A biosafety cabinet needs a rear wall and a floor under its work surface that hold a 4 litre spill and lead it to a drain, and that stay tight at 500 Pa, which puts about 0.87 kN on the wall (1.23 x 1.415 m). Measured forward from the rear face and up from the base, it fits between side walls 1,232 mm apart, whose lower front corner is cut off from (682, 0) to (736, 34), and meets the roof at 1,428; the drain is a 10 mm bore in the left wall at (672, 15), and a loose towel catch stands on the floor between 56 and 98. A lift-out grille rests its 18 mm deep foot at (742 to 760, 35.4), must not slide forward, and may pass on a 200 N elbow; ethanol and rinsed bleach are used for cleaning, and 2,000 are made a year.

One sheet forms both wall and pan, so no seam runs along the rear corner, which a full spill reaches. It is 1.5 mm 304 stainless, for the bleach and ethanol, laser-cut and bent on a brake.

The pan falls 5 mm from the back to its trough 695 mm forward, near the drain. At the drain its surface is about 0.3 mm below the bore, so a thin film stays and has to be wiped up. From the trough the sheet climbs along the side walls' cut corner to a flat ledge. Up to that ledge the pan holds over 18 litres (0.69 x 1.23 x 0.022 m), far more than the 4 asked for.

The ledge is 28 mm deep and carries the grille's foot. Its front edge turns up 9.5 mm above the ledge and stands 2.5 mm in front of the grille, which stops it sliding toward the user. Hands meet this edge when they wipe the ledge or lift out the grille, and left square, as cut, it could cut a glove or a finger: both its corners are broken by 0.3 mm, before the sheet is bent.

The part in FreeCAD (millimetres):

```python
"""Back and pan. Back wall and spill pan, with a ledge that the grille hooks behind.

The origin is on the rear face at the base, midway between the side walls. Forward is -x, so the brief's distances forward are negative here.
"""

import math
import FreeCAD as App
import Part
from FreeCAD import Vector

T = 1.5
INNER = 616
LEAN, TOE = math.radians(10), -742  # the lean of the side walls' front edges, and where their line meets the base
CHIN, NOTCH = math.radians(32), (-709, 17)  # the slant of the side walls' cut corner, and a point on it
NOSE_X = -760
PAN_Z = 8
PAN_FALL = 5
ROOF_Z = 1428
EDGE_BREAK = 0.3  # on the ledge's upturned edge, which hands meet
ACROSS = App.Placement(Vector(0, INNER, 0), App.Rotation(Vector(1, 0, 0), 90))


def at_height(z, n=0):
    return TOE + z * math.tan(LEAN) - n / math.cos(LEAN), z


def at_chin(n):
    rise = math.tan(CHIN)
    return at_height((NOTCH[1] + (NOTCH[0] - at_height(0, n)[0]) * rise) / (1 + rise * math.tan(LEAN)), n)


HEEL = NOTCH[0] + NOTCH[1] / math.tan(CHIN), 0
TROUGH_X = HEEL[0] - PAN_Z / math.tan(CHIN)


def rounded(points, radii):
    """Edges of an open polyline with an arc at each inner point."""
    edges = []
    start = points[0]
    for before, p, after, r in zip(points, points[1:], points[2:], radii):
        a = (before - p).normalize()
        b = (after - p).normalize()
        half = a.getAngle(b) / 2
        first = p + a * (r / math.tan(half))
        middle = p + (a + b).normalize() * (r / math.sin(half) - r)
        last = p + b * (r / math.tan(half))
        edges.append(Part.LineSegment(start, first).toShape())
        edges.append(Part.Arc(first, middle, last).toShape())
        start = last
    edges.append(Part.LineSegment(start, points[-1]).toShape())
    return edges


def bent(plane, length, t, *points):
    """Bent sheet that lies to the left of the points. A third number is a bend's inside radius, if that isn't t."""
    near = [Vector(p[0], p[1], 0) for p in points]
    lefts = [Vector(a.y - b.y, b.x - a.x, 0).normalize() for a, b in zip(near, near[1:])]
    far = [p + (a + b) * (t / (1 + a.dot(b))) for p, a, b in zip(near, lefts[:1] + lefts, lefts + lefts[-1:])]
    bends = [((*p, t)[2], a.cross(b).z > 0) for p, a, b in zip(points[1:], lefts, lefts[1:])]
    near_radii = [r + t if outside else r for r, outside in bends]
    far_radii = [r if outside else r + t for r, outside in bends]
    edges = rounded(near, near_radii)
    edges.append(Part.LineSegment(near[-1], far[-1]).toShape())
    edges += rounded(far[::-1], far_radii[::-1])
    edges.append(Part.LineSegment(far[0], near[0]).toShape())
    sheet = Part.Face(Part.Wire(edges)).extrude(Vector(0, 0, length))
    sheet.Placement = plane
    return sheet


ledge = at_chin(0)[1]
back = bent(ACROSS, 2 * INNER, T, (NOSE_X - 4, ledge + 11), (NOSE_X - 4, ledge), at_chin(0), (TROUGH_X, PAN_Z), (0, PAN_Z + PAN_FALL), (0, ROOF_Z))

# Both long corners of the upturned edge, broken on the flat blank
corners = [edge for edge in back.Edges if edge.Length > 2 * T and all(abs(v.Z - ledge - 11) < 0.01 for v in edge.Vertexes)]
back = back.makeChamfer(EDGE_BREAK, corners)

result = back
Part.show(result)
```
